- An M12 bolt passes straight through a 60 mm square frame tube with 3 mm walls. This part must keep the tube from caving in when the bolt is tightened.
- Five such bolts in each mower, 2,000 parts a year: four carry lift pivots, one sits in the nose.
- Clamping force: about 30 kN.
- Under the nut or head on one side lies a washer, 13 mm inside and 24 mm outside. That wall may be opened to let the part in. The opposite wall has only the bolt's 13 mm hole.
- It goes in after the frame is coated, and can't be reached once the bolt is fitted. Rainwater may get inside the tube.

The clamping force must pass through the part and not through the tube's side walls. A plain sleeve round the bolt does that.

It is 57 mm long: the tube's 60 less one 3 mm wall. Pushed in through the opened wall, it stops against the inside of the far wall and ends flush with the near face, where the washer bears on it.

The bore is 13 mm for the M12 bolt. An outside diameter of 20 mm gives 181 mm² of steel, so 30 kN makes 165 MPa, under the 235 of S235. It also leaves the 24 mm washer a rim that covers the entry hole.

The sleeve is faced and parted from tube on a lathe, which keeps the ends square and the length true. Zinc plating protects it where no paint reaches.

The model, in OpenSCAD:

```openscad
// Crush sleeve.

$fn = 96;

TUBE = 60;
TUBE_WALL = 3;
eps = 0.01;

bore_d = 13;  // clearance hole for M12
d = 20;
length = TUBE - TUBE_WALL;

difference() {
    cylinder(d = d, h = length);
    translate([0, 0, -eps])
        cylinder(d = bore_d, h = length + 2 * eps);
}
```
